The deck closes the base of a 25 kg dough mixer and carries the bowl's bearing housing. Datum: the bowl's axis at the deck's top face, x to the rear.

- Housing: a 132 mm flange stands on top and an 86 mm body hangs through. Its four M8 threads are on a 112 mm circle at 45 degrees.
- Bowl: four M8 hexagon bolts on a 164 mm circle, also at 45 degrees, sit above the deck and are tightened from below with a socket.
- Skirt round the front: inside radius 201 mm.
- Cabinet sides: 314 mm apart inside, from x = 127 mm back.
- Column plate: 6 mm thick, stands on the deck with its front at x = 242 mm.

Loads: 250 N of dough, and 1,150 N sideways on the bowl 121 mm up. Flour falls here and it is wiped wet. 300 a year.

The side force tips the housing with 1,150 × 0.121 = 139 Nm, which puts about 139 / 0.112 = 1.2 kN on the worst bolt. I use 8 mm S235 plate, laser cut in one outline: a 201 mm round front that fits the skirt, running into a straight part 314 mm wide between the sides. It ends at x = 257 mm, 9 mm behind the column plate, which leaves a ledge for a weld there.

The centre hole is 86.5 mm, so the housing drops in from above, and four 9 mm holes take its bolts from below. Four 24 mm holes let a socket up to the bowl's bolts. Their edges start 70 mm from the axis, 4 mm outside the housing's flange, so the flange doesn't cover them. They can be plugged afterwards. The deck is MIG welded into the cabinet and powder coated with it.

The model, in OpenSCAD:

```openscad
// Deck. z = 0 is its underside, on the bowl's axis; the brief's datum, the top face, is at z = 8.

$fn = 96;

SHEET = 3;
PLATE = 8;
HALF = 160;
FRONT = 242;
SKIRT_R = 204;
INSIDE = HALF - SHEET;
SKIRT_SEAM = sqrt(pow(SKIRT_R, 2) - pow(HALF, 2));
BOWL_PCD = 164;
SERVICE_HOLE = 24;  // in the deck, for a socket on each bowl bolt
HOUSING_PCD = 112;
HOUSING_SPIGOT = 86;
HOUSING_HOLE = HOUSING_SPIGOT + 0.5;

// where the round front of the deck stops
radius = SKIRT_R - SHEET;
seam_x = SKIRT_SEAM - SHEET;

module outline() {
    difference() {
        circle(r = radius, $fn = 360);
        translate([seam_x, -radius]) square([radius, 2 * radius]);
    }
    translate([0, -INSIDE]) square([FRONT + 15, 2 * INSIDE]);
}

module bolt_circle(pcd, d) {
    for (a = [45 : 90 : 315])
        rotate(a) translate([pcd / 2, 0]) circle(d = d);
}

module deck() {
    linear_extrude(height = PLATE)
        difference() {
            outline();
            circle(d = HOUSING_HOLE);
            bolt_circle(BOWL_PCD, SERVICE_HOLE);
            bolt_circle(HOUSING_PCD, 9);
        }
}

deck();
```
